Inside a robot's thin-walled housing, this part ties a worm unit to the bearing cartridge of the mast it turns. Coordinates are from the mast's axis, x along the worm toward its motor. The cartridge's 24.98 mm pilot comes through a 2 mm wall, with three M3 x 12 screws on a 31 mm circle at 30, 150 and 270 degrees, whose heads bear on its 4 mm flange outside. The worm lies at y -17.5, and its block takes M3 screws at (17.5, -7.3) and (17.5, -27.7), its seat 9 mm from the wall. An angle sensor stands on M2.5 posts at (±19.5, 0). The clutch slips at 2.9 N m on a wheel of 25 mm pitch diameter. There is 24 mm of room round the axis, 42 toward the block's screws. We build 400 a year.

Worm and wheel need a true centre distance, and a 2 mm wall can't hold one. So a single milled plate of 6061-T6 has both the cartridge's bore and the worm block's holes, cut in one clamping. The wall then only has to be gripped.

The plate is 9 mm thick, which fills the space between wall and block. The cartridge's screws pass flange and wall and reach 6 mm into its threads, twice their diameter, so the wall is clamped between two stiff parts. When the clutch slips, the worm is pushed with 2.9 / 0.0125 = 232 N, and that force closes through block, plate and cartridge.

The block's screws go in from the wall side and are countersunk, so the plate lies flat. The outline follows the bore, the two sensor holes and one leg down to the lower block screw; the rest is cut away.

CAD program (CadQuery, mm):

```python
"""Gear plate. Sets the distance of the mast's worm from its cartridge."""

import cadquery as cq

MAST_PILOT = 25
MAST_PCD = 31
SENSOR_HOLES = 39
WORM_PD = 10
HEAVY_M = 1
MAST_Z = 25
MAST_CD = (WORM_PD + HEAVY_M * MAST_Z) / 2
BLOCK_SCREW = (17.5, 10.2)
GEAR_PLATE_T = 9
CLEAR = {2: 2.4, 2.5: 2.9, 3: 3.4, 4: 4.5}

BLOCK_HOLES = [(BLOCK_SCREW[0], side * BLOCK_SCREW[1]) for side in (-1, 1)]

# Corners (x, y, radius)
OUTLINE = [(-22, -4, 4), (-7, -18.5, 8), (6, -18.5, 5), (13.3, -31.3, 2), (22, -31.3, 2), (22, 5, 4), (7, 16.5, 8), (-7, 16.5, 8), (-22, 5, 4)]

plate = (
    cq.Workplane("XY")
    .workplane(offset=-GEAR_PLATE_T / 2)
    .polyline([(x, y) for x, y, _ in OUTLINE])
    .close()
    .extrude(GEAR_PLATE_T)
)
for x, y, r in OUTLINE:
    plate = plate.edges(cq.selectors.NearestToPointSelector((x, y, 0))).fillet(r)

plate = (
    plate.faces(">Z")
    .workplane(origin=(0, 0, 0))
    .hole(MAST_PILOT)
    .polarArray(MAST_PCD / 2, 270, 360, 3)
    .hole(3)
    .pushPoints([(-SENSOR_HOLES / 2, 0), (SENSOR_HOLES / 2, 0)])
    .hole(2.5)
)

# Clearance holes for ISO 10642 screws, sunk from below (local y points to -y)
plate = (
    plate.faces("<Z")
    .workplane(origin=(0, 0, 0))
    .pushPoints([(x, MAST_CD - z) for x, z in BLOCK_HOLES])
    .cskHole(CLEAR[3], 2.24 * 3, 90)
)

result = plate
```
